Electrics hang in this cabinet under a machine's front, where alcohol drips. From its back's top middle, x runs to the operator's left, y forwards, z down. It hangs from the frame by its top, with M5 studs at x ±175, y 15 and M4 screws at x ±120, y 190, each sealed from inside by a bonded washer; the frame ends at y 200, the door passes 23 mm above, and the bench is at z 220. A 1.5 mm cover, 450 mm wide and 200 deep outside, closes front, sides and any open floor. Its M3 screws sit 12 mm below the top (y 30, 175) and at z 184 (y 30, 115). The back takes a mounting rail (M3, x ±160, z 73), a 27 x 47 mm inlet (x 195, z 73, M3 screws 40 apart), an M4 earth stud (x 195, z 138) and thirteen M12 glands (z 163, every 30 from x -190). Load 50 N; twenty a year.

Drips decide the shape. Back, roof and floor are one folded piece of 1.5 mm stainless 304, so no seam lies along the top of the back. The roof's sides turn down 18 mm outside the cover, and water runs off past the joint. At the front the roof goes on to y 210 and turns up 12 mm: a gutter outside the frame, still 11 mm below the door.

The floor has 18 mm lips turned up inside the cover's sides. It stops at y 145, which keeps the folded C open enough for the press brake's upper tool; the cover closes the rest. At 196 mm high, the cabinet hangs 24 mm clear of the bench.

All openings are laser-cut flat, except the holes for pressed-in M3 nuts, which are drilled. Those nuts sit in the floor's lips and the back, since 1.5 mm sheet holds only three turns. The roof's turned-down sides have plain holes.

CAD program (FreeCAD, mm):

```python
"""Cabinet. Back, roof with eaves and gutter, and floor with two lips for the cover; origin in the middle of the back's outside, 98 mm below its top, and z runs up."""

import FreeCAD as App
import Part
from FreeCAD import Vector

WIDTH = 870
TUBE = 20
FACE = WIDTH / 2
CORNER = FACE - TUBE / 2
CROSS_Y = 250
STUD_X = 175
CLEAR = {3: 3.4, 4: 4.5, 5: 5.5, 12: 12.5, 16: 16.5}  # clearance holes
CLINCH_D = 4.2
CASE_W, CASE_H, CASE_D, CASE_T, CASE_LIP, CASE_LIP_END = 450, 196, 200, 1.5, 18, 8
ROOF_W, ROOF_D, GUTTER_H = CASE_W + 2 * CASE_T, 210, 12  # the roof's eaves lie on the cover's sides, and its front is a gutter outside the sill
FLOOR_D, SEAM = 145, 0.5  # the floor is short enough to pass the press brake's ram; the cover closes the rest
CASE_Y = FACE - CASE_D
BACK_W = CASE_W - 2 * CASE_T - SEAM
COVER_FOOT = 2 * CASE_T - CASE_H / 2
CASE_SCREW_X, COVER_SCREW_Y, COVER_SCREW_Z = 120, (30, 115), 12 - CASE_H / 2
EAVE_SCREW_Y, EAVE_SCREW_Z = (30, 175), -COVER_SCREW_Z  # the cover hangs from the eaves, and carries the floor
ROOF_HOLES = [(d, end * x, y) for d, x, y in ((6, STUD_X, CROSS_Y), (5, CASE_SCREW_X, CORNER)) for end in (-1, 1)]
RAIL_Z = 25
RAIL_SCREWS = 320
GLAND_X, GLAND_Z = [-190 + 30 * k for k in range(13)], -65
EARTH_AT = (195, -40)
INLET_AT = (195, 25)
INLET_BODY = (27, 47, 30)
INLET_SCREWS = 40


def pair(middle, pitch):
    return middle - pitch / 2, middle + pitch / 2


INLET_HOLES = [(x, INLET_AT[1]) for x in pair(INLET_AT[0], INLET_SCREWS)]
RAIL_HOLES = [(x, RAIL_Z) for x in pair(0, RAIL_SCREWS)]


def block(x, y, z, bends, radius):
    """A block between pairs of bounds, rounded at the bends.

    A bend is an edge, given by its side of the block in x, y and z: -1 low, 1 high, 0 along the edge.
    """
    box = Part.makeBox(x[1] - x[0], y[1] - y[0], z[1] - z[0], Vector(x[0], y[0], z[0]))
    middles = [
        Vector(*[(low + high + end * (high - low)) / 2 for end, (low, high) in zip(bend, (x, y, z))])
        for bend in bends
    ]
    edges = [e for e in box.Edges if any(e.CenterOfMass.isEqual(m, 1e-5) for m in middles)]
    return box.makeFillet(radius, edges)


def bent(outside, inside, bends):
    """A bent sheet between two blocks; the inner radius is one thickness."""
    return block(*outside, bends, 2 * CASE_T).cut(block(*inside, bends, CASE_T))


def cutouts(at, body, *holes):
    """A window for a unit's body, and holes as (diameter, places), through the back."""
    w, h = body[0] + 0.5, body[1] + 0.5
    tools = [Part.makeBox(w, CASE_T, h, Vector(at[0] - w / 2, 0, at[1] - h / 2))]
    for d, places in holes:
        tools += [Part.makeCylinder(d / 2, CASE_T, Vector(x, 0, z), Vector(0, 1, 0)) for x, z in places]
    return Part.makeCompound(tools)


def back_cutouts():
    return cutouts(INLET_AT, INLET_BODY, (CLEAR[12], [(x, GLAND_Z) for x in GLAND_X]), (CLEAR[4], [EARTH_AT]), (CLINCH_D, RAIL_HOLES + INLET_HOLES))


top, side, lip = CASE_H / 2, CASE_W / 2 - CASE_T, CASE_H / 2 - CASE_LIP
back_x = (-BACK_W / 2, BACK_W / 2)
floor_x = (2 * CASE_T - side, side - 2 * CASE_T)
gutter = ROOF_D - GUTTER_H

# back and roof
cabinet = bent(
    (back_x, (0, gutter), (COVER_FOOT, top)),
    (back_x, (CASE_T, gutter), (COVER_FOOT, top - CASE_T)),
    [(0, -1, 1)],
)

# gutter
cabinet = cabinet.fuse(
    bent(
        (back_x, (gutter, ROOF_D), (top - CASE_T, top + GUTTER_H)),
        (back_x, (gutter, ROOF_D - CASE_T), (top, top + GUTTER_H)),
        [(0, 1, -1)],
    )
)

# floor
cabinet = cabinet.fuse(
    bent(
        (floor_x, (0, FLOOR_D), (-top, 0)),
        (floor_x, (CASE_T, FLOOR_D), (CASE_T - top, 0)),
        [(0, -1, -1)],
    )
)

# eaves
eave_y = (2 * CASE_T, ROOF_D - 2 * CASE_T)
cabinet = cabinet.fuse(
    bent(
        ((-ROOF_W / 2, ROOF_W / 2), eave_y, (lip, top)),
        ((CASE_T - ROOF_W / 2, ROOF_W / 2 - CASE_T), eave_y, (lip, top - CASE_T)),
        [(-1, 0, 1), (1, 0, 1)],
    )
)

# floor's lips
lip_y = (CASE_LIP_END, FLOOR_D - CASE_LIP_END)
cabinet = cabinet.fuse(
    bent(
        ((-side, side), lip_y, (-top, -lip)),
        ((CASE_T - side, side - CASE_T), lip_y, (CASE_T - top, -lip)),
        [(-1, 0, -1), (1, 0, -1)],
    )
)
cabinet = cabinet.removeSplitter()

cabinet = cabinet.cut(back_cutouts())
for d, x, y in ROOF_HOLES:
    cabinet = cabinet.cut(Part.makeCylinder(d / 2, CASE_T, Vector(x, y - CASE_Y, top - CASE_T)))
for d, places in (
    (CLINCH_D, [(y, COVER_SCREW_Z) for y in COVER_SCREW_Y]),
    (CLEAR[3], [(y, EAVE_SCREW_Z) for y in EAVE_SCREW_Y]),
):
    for y, z in places:
        cabinet = cabinet.cut(Part.makeCylinder(d / 2, 2 * ROOF_W, Vector(-ROOF_W, y, z), Vector(1, 0, 0)))

result = cabinet.removeSplitter()
Part.show(result)
```
